- One of three jaws in a 500 mm hand-tightened chuck on a welding positioner. This one slides in the guide at 180°.
- It must grip pipe of 50 to 250 mm outside, and bores of 100 to 450 mm.
- Datum: chuck axis, and the chuck's foot for heights.
- Guide: a radial slot from the chuck's 240 mm bore to its rim, 26.1 mm wide, open at the top at 67 mm. Two tongues between 50.05 and 58.95 mm high leave 19 mm between them.
- Below, a flat spiral moves the jaw 12.7 mm a turn. Its ridges are 6 mm wide and rise from 40.5 to 45 mm. At mid-setting they cross this guide at radii of 187.35, 200.05 and 212.75 mm.
- Travel from mid-setting: 60 mm in, 85 mm out.
- Load: 1.5 kN radial, at any gripping height. Heat, spatter, rough pipe.
- 300 a year.

One jaw has to cover both ranges, so it has a nose for pipe and steps for bores. The nose stands at radius 63 mm at mid-setting and closes on pipe up to 296 mm. Steps at 96 and 171 mm open in bores from 75 to 510 mm.

The body is 26 mm wide. Side grooves leave an 18 mm neck between the guide's tongues, which stop the jaw from lifting or tipping.

Ten teeth underneath sit midway between the spiral's ridges for this guide. The jaw also slides into the other two guides, but there it meshes at least 4.2 mm out of place, and the work sits off centre. As drawn, nothing tells the three jaws apart: a 6 mm figure 2 must be stamped into the tail's end, above the grooves, before nitriding, and the guide marked to match. The teeth are 6.5 mm wide in the middle and narrower at the ends, because the spiral's curvature changes along the travel.

With 1.5 kN at its top edge, the nose column, about 29 × 26 mm between the serrations, bends at only about 17 MPa. Run fully in, the jaw bends harder where its low tail enters the guide, at about 40 MPa, which is still little for this steel. Wear matters more, so I use 42CrMo4, milled and then nitrided. The serrations are 8 mm apart and run across the jaw. They resist pull-out better than twist.

CAD program (build123d, mm):

```python
"""Second jaw, drawn along +x from the chuck's axis; in the chuck it is turned to 180 degrees. z = 0 is the chuck's foot."""

from math import radians, tan
from build123d import *

DOWN = (0, 0, -1)
CHUCK_BORE = 240
JAW_ANGLES = (60, 180, 300)
JAW_W = 26
JAW_NECK = 18
JAW_GROOVE = (50, 59)
JAW_NOSE, JAW_NOSE_TOP, JAW_BROW, JAW_LAND, JAW_BEVEL, JAW_CHAMFER = 63, 136, 5, 10, 30, 1
JAW_STEPS = ((96, 143), (171, 104.5), (248, 73))  # outer radius and top of each step
JAW_TOP, JAW_TAIL = JAW_STEPS[0][1], JAW_STEPS[-1][0]
SERRATION, SERRATION_DEPTH, NOSE_SERRATIONS, NOSE_SERRATION_Z, CROWN_R, CROWN_SINK = 8, 2.2, 11, 49, 80, 0.1
JAW_GRIPS = [(JAW_NOSE, -1, NOSE_SERRATION_Z, NOSE_SERRATIONS)]  # radius, the way it faces, its lowest serration, their number
JAW_GRIPS += [(r, 1, low + SERRATION_DEPTH, round((top - low) / SERRATION)) for (r, top), (_, low) in zip(JAW_STEPS, JAW_STEPS[1:])]
JAW_TREADS = [(near, far, top) for near, (far, top) in zip([JAW_NOSE] + [r for r, _ in JAW_STEPS], JAW_STEPS)]
SCROLL_FACE = 40.5
SPIRAL_TOP = 45
SPIRAL_PITCH = 12.7
SPIRAL_R = 181
JAW_TOOTH_W = 6.5
SPIRAL_H, JAW_SOLE, TOOTH_CROWN = SPIRAL_TOP - SCROLL_FACE, SPIRAL_TOP + 0.5, 0.7


def at_x(x):
    """Sketch plane with (y, z); extrudes toward +x."""
    return Plane.YZ.offset(x)


def at_z(z):
    return Plane.XY.offset(z)


def outline(plane, points):
    """A closed polygon as a sketch, whichever way round it is listed."""
    turn = sum(a[0] * b[1] - a[1] * b[0] for a, b in zip(points, points[1:] + points[:1]))
    with BuildSketch(plane) as sketch:
        Polygon(*(points if turn > 0 else points[::-1]), align=None)
    return sketch.sketch


def rectangles(plane, w, h, spots=((0, 0),), r=0):
    with BuildSketch(plane) as sketch:
        with Locations(*spots):
            RectangleRounded(w, h, r) if r else Rectangle(w, h)
    return sketch.sketch


def diamonds(plane, reach, spots):
    """Squares on their corners, for chamfers and V-grooves."""
    with BuildSketch(plane) as sketch:
        with Locations(*spots):
            RegularPolygon(reach, 4)
    return sketch.sketch


def cut(sketch, depth, both=False):
    extrude(sketch, amount=depth, both=both, mode=Mode.SUBTRACT)


def spiral_r(angle):
    return SPIRAL_R + SPIRAL_PITCH * angle / 360


def jaw_teeth(angle):
    """The radii of the teeth that suit the guide at this angle; the tail may cut the last one short."""
    return [r for k in range(-6, 7) if CHUCK_BORE / 2 < (r := spiral_r(angle) + (k + 0.5) * SPIRAL_PITCH) < JAW_TAIL + JAW_TOOTH_W / 4]


def tooth_flank(r, side):
    """Three points of a flank; both are convex, to suit every turn of the spiral."""
    return [(r + side * (JAW_TOOTH_W / 2 - TOOTH_CROWN * abs(v)), v * JAW_W / 2) for v in (-1, 0, 1)]


angle = JAW_ANGLES[1]

side = [(JAW_NOSE, JAW_SOLE), (JAW_NOSE, JAW_NOSE_TOP), (JAW_NOSE + JAW_BROW, JAW_NOSE_TOP), (JAW_NOSE + JAW_BROW, JAW_TOP)]
floors = [top for _, top in JAW_STEPS[1:]] + [JAW_SOLE]
for (r, top), bottom in zip(JAW_STEPS, floors):
    side += [(r, top), (r, bottom)]
bevel = (JAW_W - JAW_LAND) / 2 * tan(radians(JAW_BEVEL))
with BuildPart() as piece:
    extrude(outline(Plane.XZ, side), amount=JAW_W / 2, both=True)
    for s in (-1, 1):
        cut(outline(Plane.XY, [(JAW_NOSE, s * JAW_LAND / 2), (JAW_NOSE + bevel, s * JAW_W / 2), (JAW_NOSE, s * JAW_W / 2)]), JAW_NOSE_TOP)
        cut(rectangles(Plane.YZ, JAW_W - JAW_NECK, JAW_GROOVE[1] - JAW_GROOVE[0], [(s * JAW_W / 2, sum(JAW_GROOVE) / 2)]), JAW_TAIL)
    for near, far, top in JAW_TREADS:
        cut(diamonds(at_x(near), JAW_CHAMFER, [(-JAW_W / 2, top), (JAW_W / 2, top)]), far - near)
    for (r, top), bottom in zip(JAW_STEPS[:2], floors):  # the steps are crowned to grip in a bore
        with BuildSketch(at_z(bottom)):
            with Locations((r, 0)):
                Rectangle(2 * SERRATION_DEPTH, JAW_W)
            with Locations((r - CROWN_R - CROWN_SINK, 0)):
                Circle(CROWN_R, mode=Mode.SUBTRACT)
        extrude(amount=top - bottom, mode=Mode.SUBTRACT)
    for r, _, z, count in JAW_GRIPS:
        cut(diamonds(Plane.XZ, SERRATION_DEPTH, [(r, z + k * SERRATION) for k in range(count)]), JAW_W / 2, both=True)
    with BuildSketch(at_z(JAW_SOLE)):
        for r in jaw_teeth(angle):
            with BuildLine():
                flanks = [ThreePointArc(*tooth_flank(r, s)) for s in (-1, 1)]
                for end in (0, 1):
                    Line(flanks[0] @ end, flanks[1] @ end)
            make_face()
        Rectangle(2 * JAW_TAIL, 2 * JAW_W, mode=Mode.INTERSECT)
    extrude(amount=SPIRAL_H, dir=DOWN)

result = piece.part
```
